- Job: keep the inner rings of a drone motor's two bearings apart, so that one end screw can clamp them on the shaft.
- Datum: the lower bearing's upper face. The upper bearing's lower face is 10.5 mm above it.
- Shaft: 11.99 mm across, turning at up to 3600 rpm.
- Bearings: 12 x 28 x 8 mm. Their inner rings are 17.1 mm outside, with 0.3 mm corners at the bore.
- A fixed wave washer with a 23 mm bore lies round the spacer, and must not be touched.
- Clamping force from the M5 screw: up to 5 kN.
- Damp cooling air passes through the motor.
- 400 a year.

All the clamping force passes through this ring, so its faces matter most: they must be parallel and 10.5 mm apart. It is turned and parted off from bar.

The bore is 12.1 mm, which slides over the 11.99 mm shaft. The outside is 15.5 mm. That stays inside the 17.1 mm inner rings, so the spacer cannot rub on seals or cage, and it leaves 3.75 mm to the standing wave washer.

The bearings' corners reduce the contact to a ring from 12.6 to 15.5 mm, or 64 mm². At 5 kN that is 78 MPa, which 303 stainless carries without settling. Settling would loosen the end screw.

The steel also does not rust in the damp air that cools the motor. The piece is a plain ring, the same from both ends.

CAD program (CadQuery, mm):

```python
"""Inner spacer."""

import cadquery as cq

SHAFT_D = 12
BEARING_W = 8
LOWER_BEARING = 31
UPPER_BEARING = 49.5


def ring(outside, inside, length):
    return cq.Workplane("XY").circle(outside / 2).circle(inside / 2).extrude(length)


INNER_SPACER = (15.5, SHAFT_D + 0.1, UPPER_BEARING - LOWER_BEARING - BEARING_W)  # outside, bore, length

result = ring(*INNER_SPACER)
```
